Crossbars keep the legs of the drone's landing gear from spreading. At each joint two halves close round leg and bar. You design the half that the screws enter first; the other half is its mirror image, with smaller holes that the screws cut their own thread in.

Put the origin where the two axes cross, in the parting plane. The leg is a plain 28 mm tube that must not be drilled. Its upper end leans 8.65 degrees toward the bar from square. The bar is a 20 mm tube with a 1.5 mm wall. It starts 20 mm from the leg's axis and has a 4.5 mm hole through both walls at 44 mm, square to the parting plane.

A hard landing pulls along the bar with about 330 N. Mud, fertiliser and wash water reach the joint. 200,000 a year.

The leg may not be drilled, so it has to be gripped. The leg's seat is exactly 28 mm, and each half stops 0.2 mm short of the parting plane. Both 3.5 mm screws sit on the bar's side of the leg, about 26 mm from its axis, so the halves first tip together and meet at the clamp's bar end, 58 mm out. From there they work as levers, and squeeze the tube with about 1 - 26 / 58 = 55% of the screws' force.

The bar is held by shape instead. Its seat has 0.4 mm of play, and a peg of 3.9 mm enters its hole from each half. The pegs share 330 N, which is 14 MPa in shear.

Glass-filled nylon doesn't corrode and takes self-cut threads, and a half without undercuts comes straight out of a simple injection mould. The walls are about 3 mm. The barrel is 90 mm long on the leg and reaches 58 mm along the bar, past the peg. A 3.3 mm web fills both corners between them and carries the screws, one on each side of the bar, in bosses 7.8 mm high.

The model, in CadQuery:

```python
"""Tee clamp."""

import math
import cadquery as cq

SLIT = 0.2
SKID_D = 28
BAR_D = 20
BAR_PEG = 44
TEE_LEAN = 8.65
TEE_SCREWS = [(29, 21), (23, -21)]


def lean(body):
    """Turns a body lying along Y into the direction of the tee's leg."""
    return body.rotate((0, 0, 0), (0, 0, 1), -TEE_LEAN)


def tee_seats():
    skid = lean(cq.Workplane("XZ").circle(SKID_D / 2).extrude(60, both=True))
    bar = cq.Workplane("YZ").circle((BAR_D + 0.4) / 2).extrude(80)
    return skid.union(bar)


hole = 3.8

leg = lean(
    cq.Workplane("XY")
    .polyline([(0, -46), (SKID_D / 2 + 3, -45), (SKID_D / 2 + 3, 45), (0, 46)])
    .close()
    .revolve(360, (0, 0), (0, 1))
)
arm = (
    cq.Workplane("XY")
    .polyline([(0, 0), (58.3, 0), (58, BAR_D / 2 + 3.2), (0, BAR_D / 2 + 3.2)])
    .close()
    .revolve(360, (0, 0), (1, 0))
)
flange = (
    cq.Workplane("XY")
    .polyline([(8, -42), (54, -10), (54, 10), (20, 42)])
    .close()
    .extrude(3.5, taper=3)
)
tee = leg.union(arm).union(flange)
for at in TEE_SCREWS:
    tee = tee.union(cq.Workplane("XY").center(*at).circle(4).extrude(8, taper=2))

below = cq.Workplane("XY").box(200, 200, 50, centered=(True, True, False)).translate((0, 0, SLIT - 50))
tee = tee.cut(below).cut(tee_seats())

peg = (
    cq.Workplane(cq.Plane((BAR_PEG, 0, BAR_D / 2 + 1), (1, 0, 0), (0, 0, -1)))
    .circle(3.9 / 2)
    .extrude(4, taper=2)
)
tee = tee.union(peg)
tee = tee.cut(cq.Workplane("XY").pushPoints(TEE_SCREWS).circle(hole / 2).extrude(9))

result = tee
```
